On its chest the robot has a coloured signal light. We need the front cover for it.

Behind the cover lies an opal diffuser, 54 × 34 mm, 3 mm thick. All positions are from its middle. Two LEDs shine through it at 3.7 mm left and right. Four M2 screws, at ±19 mm across and ±8.5 mm up and down, hold cover, diffuser and circuit board together.

The light should read across a room as a sign, not as a plain patch, and a glowing rim of diffuser should stay visible all round. Where it is dark, the cover should match the glossy black chest. No load beyond the screws; indoor use. 100 a year.

The cover is a mask: black where light must stop, open where it must pass. Glossy black acrylic of 2 mm matches the chest and needs no paint, and the laser cuts fine openings in it without a tool.

At 44 × 22 mm it leaves 5 mm of diffuser glowing at each end and 6 mm above and below. The screw holes of 2.2 mm keep at least 1.4 mm to the edge.

Two windows of 5 × 4.5 mm lie straight over the LEDs and give the bright points, with 2.4 mm of sheet between them. Outside them, two bracket-shaped openings, 14 mm high, take the softer light that spreads in the diffuser. Their uprights are 2.3 mm wide and their feet 2 mm high, pointing inward. Between window and upright 3.5 mm of sheet remain, and between the brackets' feet 15 mm of sheet hold the middle above and below.

The part in build123d (millimetres):

```python
"""Light cover."""

from build123d import *

M2_HOLE = 2.2
SIDES = (1, -1)  # the robot's left, then its right
COVER = (44, 22, 2)
COVER_T = 2
LIGHT_HOLES = (38, 17)
LED_X, LED_WINDOW, BRACKET = 3.7, (5, 4.5), (7.5, 9.7, 12, 7)
LIGHT_SCREWS = [(i * LIGHT_HOLES[0] / 2, j * LIGHT_HOLES[1] / 2) for i in SIDES for j in SIDES]
CUT = Mode.SUBTRACT


def panel(u0, u1, v0, v1, radius=0, mode=CUT):
    with Locations(((u0 + u1) / 2, (v0 + v1) / 2)):
        if radius:
            RectangleRounded(abs(u1 - u0), abs(v1 - v0), radius, mode=mode)
        else:
            Rectangle(abs(u1 - u0), abs(v1 - v0), mode=mode)


def holes(points, d):
    with Locations(*[tuple(p) for p in points]):
        Circle(d / 2, mode=CUT)


toe, inner, outer, high = BRACKET
with BuildPart() as part:
    with BuildSketch():
        RectangleRounded(*COVER)
        holes(LIGHT_SCREWS, M2_HOLE)
        for side in SIDES:
            with BuildSketch(mode=Mode.PRIVATE) as bracket:
                panel(side * toe, side * outer, -high, high, mode=Mode.ADD)
                fillet(bracket.vertices().group_by(Axis.X)[-1 if side > 0 else 0], 3)
                panel(0, side * inner, -high + 2, high - 2, 1)
            add(bracket.sketch, mode=CUT)
            with Locations((side * LED_X, 0)):
                RectangleRounded(*LED_WINDOW, 0.6, mode=CUT)
    extrude(amount=COVER_T)

result = part.part
```
